A floor robot looks down for stairs with an infrared emitter and a receiver on a small board. This part carries their two windows and keeps stray light from passing between them. Datum: the middle of its outer face, which lies 17.5 mm above the floor; heights run upward.

- It fits a recess in the robot's underside, 18.6 x 8.1 mm at the datum and 18.5 x 8.0 mm at the board.
- The board's face lies at 7.5 mm. Emitter and receiver stand on it at 5.4 mm to either side of the middle.
- Two windows, 7.1 x 5.3 x 1.2 mm, each with a dome 4 mm wide and 1 mm high facing the floor, sit 4.3 mm to either side.
- The domes must be safe from scraping.
- No infrared light may reach the receiver except through its own window.
- 800,000 a year.

Light must reach the receiver only by way of the floor, so the holder is moulded in black ABS that blocks infrared. It has a separate chamber for each eye. The wall between them runs the full 7.5 mm from board to outer face and is 1.2 mm thick at its thinnest.

Each window drops in from the board's side on to a ledge 2.5 mm above the outer face. Its dome then lies 1.5 mm inside and can't touch a door strip. Below the ledge the opening flares by 8 degrees a side to 7 x 5.4 mm, so that it doesn't clip the slanted beam.

The outside is 18.4 x 7.9 mm at the face and tapers by 0.6 degrees, which leaves about 0.1 mm of room all round for glue. All openings widen toward one face or the other, so a plain two-part mould makes it without slides.

The model, in FreeCAD:

```python
"""Cliff holder. Opaque: emitter and receiver have a chamber each, and the wall between them runs from the board to the face."""

import math

import FreeCAD as App
import Part
from FreeCAD import Vector

DRAFT = 0.6
CLIFF_L, CLIFF_W, CLIFF_FACE, CLIFF_ROOF = 18.5, 8, 17.5, 26
CLIFF_LENS_X, CLIFF_PANE = 4.3, 2.5  # the two windows, and how deep they lie
CLIFF_T = 1


def both(*points):
    """The points and their mirror images at -x."""
    return [(side * x, y) for x, y in points for side in (1, -1)]


def tile(centre, length, width, radius, z):
    """Closed wire of a rectangle with rounded corners at height z."""
    x, y = centre
    dx, dy = length / 2 - radius, width / 2 - radius
    corners = [(dx, dy), (-dx, dy), (-dx, -dy), (dx, -dy)]
    arcs = [
        Part.makeCircle(radius, Vector(x + cx, y + cy, z), Vector(0, 0, 1), 90 * i, 90 * (i + 1))
        for i, (cx, cy) in enumerate(corners)
    ]
    edges = []
    for i, arc in enumerate(arcs):
        following = arcs[(i + 1) % 4]
        start = arc.valueAt(arc.LastParameter)
        end = following.valueAt(following.FirstParameter)
        edges += [arc, Part.makeLine(start, end)]
    return Part.Wire(edges)


def prism(centre, length, width, radius, start, end, draft):
    """Rounded block from start to end along z: true size at start, narrower toward end by the draft."""
    inset = abs(end - start) * math.tan(math.radians(draft))
    wires = [
        tile(centre, length, width, radius, start),
        tile(centre, length - 2 * inset, width - 2 * inset, radius - inset, end),
    ]
    if end < start:
        wires.reverse()
    return Part.makeLoft(wires, True, True)


top, eyes = CLIFF_ROOF - CLIFF_T - CLIFF_FACE, both((CLIFF_LENS_X, 0))

holder = prism((0, 0), CLIFF_L - 0.1, CLIFF_W - 0.1, 1, 0, top, DRAFT)
for eye in eyes:
    holder = holder.cut(prism(eye, 7, 5.4, 0.8, 0, CLIFF_PANE, 8))
    holder = holder.cut(prism(eye, 7.4, 5.6, 0.5, top, CLIFF_PANE, 1))

result = holder.removeSplitter()
Part.show(result)
```
